A robot's shoulder and elbow each need a drive housing, square to an arm tube. Heights start at the turning link's face; 0° is toward the tube. The 81.6 mm output flange's O-ring slides below 8 mm. The 77 mm reducer seats at 38.5 with twelve M3 screws, every 30° from 15°, and a 4 mm dowel at 180°, on a 70 mm circle; its 61 mm toothed ring reaches 45. The 75.8 mm motor flange seats at 43.5. A cover with a 76.4 mm lip and four M2.5 screws on an 83.4 mm circle closes the rear at 110. The tube's axis is at 61, its 90 mm end 54 from the joint axis, with a 55.97 mm spigot, a 4 mm dowel hole 34 mm frontward, and four M5 threads leaning 25°, 27 mm along and 18 mm across. A harness of two cables, 3.5 and 2.2 mm thick, runs from beside the motor into the tube. Arm screws stay hidden. Loads reach 160 Nm. Dust, splashes; 3,000 yearly.

Two 90 mm cylinders crossing in a T enclose the drive and meet the tube flush. The hollow behind the side face is wider than its 52 mm window, so the part is cast in A356 over a sand core, treated to T6 and milled from three sides.

A 5 mm web fills the space between reducer and motor, and the reducer's screws clamp through it. Its bore takes the 61 mm toothed ring with 0.03 mm of play. The wall round the motor is 4 mm. At the rear it thickens to a lip that holds the cover's threads.

The arm screws sit in slanted holes through the 13 mm side ring, with heads sunk in 9.5 mm bores. Two are driven through the open rear and two through the open front, so nothing shows and their sideways pulls cancel. The front edge stops 0.5 mm short of the turning link, too narrow for a finger.

CAD program (CadQuery, mm):

```python
"""Large arm housing. Its side face takes an arm tube."""

from math import cos, hypot, radians, sin
import cadquery as cq

LEAD = 0.5  # lead-in chamfer
EDGE = 0.3  # broken edge
RIM_RUN_OUT = 1.5  # how far the chamfer of a cast rim runs on where a blend reaches it
SLIP = 0.03  # clearance of a pilot, off its diameter
CAST_CORNER = 2  # inside corners of castings
PITCH = {2.5: 0.45, 3: 0.5, 4: 0.7, 5: 0.8, 6: 1, 11: 0.5, 12: 1, 14: 0.5, 16: 1.5}
CLEAR = {2.5: 2.9, 3: 3.4, 4: 4.5, 5: 5.5, 6: 6.6}
DOWEL_D = 4
DOWEL_DEPTH = 5
DOWEL_SLIP = 4.02

r, length, port_z, port_x = 45, 110, 61, 54
wall, seat_wall = 4, 4.5
pilot_d, ring_r, ring_t, arm_seal = 56, 34, 13, 75
cup_length = 29  # gear set
spline_d = 61
carrier_angles, pin_angle = (15, 75, 105, 165, 195, 255, 285, 345), 180
arm_screws = (27, 18)  # from the middle of the side face, along the joint and across it

SEAM, BLEND, PORT_STEP = 0.5, 6, 0.1
MARK_D, MARK_LONG, MARK_SHORT = 1.5, 3, 1.5  # notches at the seams; the long ones meet when the arm stands upright on its zeros
LIP, LIP_T, WEB_T, SEAL_LENGTH = 6.7, 7.5, 5, 8  # inside the housings
PILOT_DEPTH = 4
RACE_TOP = 16
SPLINE_PROUD = 1.5
GROOVE_W = 2
STATIC_GLAND = 1.2
CAP_GLAND = 0.75
CAP_GROOVE_W = 1.35
WEB_THREAD, WEB_ANGLES = 3, (45, 135, 225, 315)
ARM_SCREW = (5, 16)
ARM_SLANT = 25
ARM_SEAT = 6
ARM_ACCESS = 9.5
CAP_SCREW_IN = 3.3
CAP_ANGLES = (45, 135, 225, 315)
BUTTON_SCREW, BUTTON_THREAD = (2.5, 6), 5.5  # ISO 7380

room_r, seat_r, mouth_r = r - wall, r - seat_wall, r - LIP
seal_r, floor_r = seat_r + LEAD, mouth_r - 0.1
web_screw_r = r - 10
gear_top = RACE_TOP + cup_length
web_top = gear_top - SPLINE_PROUD
web_z = web_top - WEB_T
room_z, room_top = web_top + 5, length - LIP_T - (LIP - wall)

# faces of the housing; z points out of each
bottom = cq.Plane((0, 0, SEAM), (1, 0, 0), (0, 0, -1))
top = cq.Plane((0, 0, length), (1, 0, 0), (0, 0, 1))
web_face = cq.Plane((0, 0, web_top), (1, 0, 0), (0, 0, 1))
port = cq.Plane((port_x, 0, port_z), (0, 0, 1), (1, 0, 0))  # x toward the cap


def circle_of(radius, angles):
    """Points on a bolt circle."""
    return [(radius * cos(radians(a)), radius * sin(radians(a))) for a in angles]


def chamfered(corners):
    """An outline from its corners (r, z); a third number chamfers that corner."""
    points = []
    for k, (x, z, *size) in enumerate(corners):
        if not size:
            points.append((x, z))
            continue
        for other in (corners[k - 1], corners[(k + 1) % len(corners)]):
            share = size[0] / hypot(other[0] - x, other[1] - z)
            points.append((x + (other[0] - x) * share, z + (other[1] - z) * share))
    return points


def turned(corners):
    """A half section revolved about z."""
    return cq.Workplane("XZ").polyline(chamfered(corners)).close().revolve(360, (0, 0, 0), (0, 1, 0))


def holes(face, points, d, depth):
    """Plain holes, down from each point of a face."""
    return cq.Workplane(face).pushPoints(points).circle(d / 2).extrude(-depth)


def lead_in(face, point, d, size):
    """The chamfer at the mouth of a hole."""
    return cq.Solid.makeCone(d / 2 + size, d / 2, size, face.toWorldCoords(point), face.zDir * -1)


def drilled_depth(d, thread_depth):
    return thread_depth + 1.6 * PITCH[d]


def broken_rim(face, radius):
    """Breaks the outer edge of a round face."""
    inner, outer = radius - EDGE, radius - EDGE + RIM_RUN_OUT
    return turned([(inner, 0), (outer, 0), (outer, -RIM_RUN_OUT)]).val().moved(face.location)


def housing_skin():
    """A T of two cylinders with a blend, faced off at the top with its rim broken."""
    side = (
        cq.Workplane(cq.Plane((0, 0, port_z), (0, 0, -1), (1, 0, 0)))
        .circle(r - PORT_STEP)
        .extrude(port_x)
    )
    inner, outer, above = r - EDGE, r - EDGE + RIM_RUN_OUT, length + 3 * BLEND
    facing = turned([
        (0, length), (inner, length), (outer, length - RIM_RUN_OUT), (outer, above), (0, above),
    ]).rotate((0, 0, 0), (0, 0, 1), 180)
    return (
        cq.Workplane(cq.Plane((0, 0, SEAM), (-1, 0, 0), (0, 0, 1)))
        .circle(r)
        .extrude(length + 2 * BLEND)
        .union(side)
        .edges()
        .filter(lambda e: e.geomType() not in ("LINE", "CIRCLE"))
        .fillet(BLEND)
        .cut(facing)
    )


def port_room():
    """The cored hollow behind the side face, and the window for the harness."""
    window_r = pilot_d / 2 - 2
    slab = cq.Workplane("XY", origin=(0, 0, room_z + 1)).box(
        4 * r, 4 * r, room_top - room_z - 2, centered=(True, True, False)
    )
    room = (
        cq.Workplane(port)
        .workplane(offset=-ring_t)
        .circle(seat_r)
        .extrude(ring_t - port_x)
        .intersect(slab)
        .edges()
        .filter(lambda e: e.Center().x > 1)
        .fillet(CAST_CORNER)
    )
    window = cq.Workplane(port).circle(window_r).extrude(-port_x).intersect(slab)
    mouth = cq.Workplane(port).circle(window_r).extrude(r - port_x)
    return room.union(window).union(mouth)


# seal bore, reducer room, web, motor room and the lip for the cap
web, gland = (spline_d + SLIP) / 2, mouth_r + CAP_GROOVE_W
inside = turned([
    (0, SEAM), (seal_r + LEAD, SEAM), (seal_r, SEAM + LEAD), (seal_r, SEAL_LENGTH), (seat_r, SEAL_LENGTH), (seat_r, web_z),
    (web, web_z, LEAD), (web, web_top), (floor_r, web_top), (floor_r, room_z - (room_r - floor_r)), (room_r, room_z),
    (room_r, room_top), (mouth_r, length - LIP_T), (mouth_r, length - CAP_GLAND, EDGE), (gland, length - CAP_GLAND),
    (gland, length), (0, length),
])

shell = (
    housing_skin()
    .cut(inside)
    .cut(port_room())
    .cut(broken_rim(bottom, r))
    .cut(broken_rim(port, r - PORT_STEP))
)

# pilot bore
shell = shell.cut(holes(port, [(0, 0)], pilot_d, PILOT_DEPTH)).cut(lead_in(port, (0, 0, 0), pilot_d, LEAD))

# the screws that clamp web, circular spline and gear case to the output bearing's outer race
gear_screws = circle_of(web_screw_r, sorted(WEB_ANGLES + carrier_angles))
shell = shell.cut(holes(web_face, gear_screws, CLEAR[WEB_THREAD], WEB_T))
shell = shell.cut(holes(web_face, circle_of(web_screw_r, [pin_angle]), DOWEL_SLIP, WEB_T))

# tapped holes for the cap
cap_screws, thread_d = circle_of(r - CAP_SCREW_IN, CAP_ANGLES), BUTTON_SCREW[0]
shell = shell.cut(holes(top, cap_screws, thread_d, BUTTON_THREAD))
shell = shell.cut(holes(top, cap_screws, thread_d - PITCH[thread_d], drilled_depth(thread_d, BUTTON_THREAD)))

# notches across the rims
for face, short in ((bottom, [0]), (port, [0, 90, 270])):
    shell = shell.cut(holes(face, circle_of(r, [180]), MARK_D, MARK_LONG))
    shell = shell.cut(holes(face, circle_of(r, short), MARK_D, MARK_SHORT))

# slanted arm screws; z points back along each screw, out through the housing's rear (1) or front (-1)
for end in (1, -1):
    for side in (1, -1):
        seat = cq.Plane(
            port.location
            * cq.Location((end * arm_screws[0], side * arm_screws[1], 0), (0, 1, 0), 180 - end * ARM_SLANT)
            * cq.Location((0, 0, ARM_SEAT))
        )
        shell = shell.cut(holes(seat, [(0, 0)], CLEAR[ARM_SCREW[0]], 2 * ARM_SEAT))
        shell = shell.cut(cq.Workplane(seat).circle(ARM_ACCESS / 2).extrude(length))

# blind reamed dowel hole with a lead-in
shell = (
    shell.cut(holes(port, [(-ring_r, 0)], DOWEL_D, DOWEL_DEPTH))
    .cut(holes(port, [(-ring_r, 0)], DOWEL_D - 0.2, DOWEL_DEPTH + 0.6))
    .cut(lead_in(port, (-ring_r, 0, 0), DOWEL_D, EDGE))
)

# O-ring groove
groove = cq.Workplane(port).circle(arm_seal / 2 + GROOVE_W).circle(arm_seal / 2).extrude(-STATIC_GLAND)

result = shell.cut(groove)
```
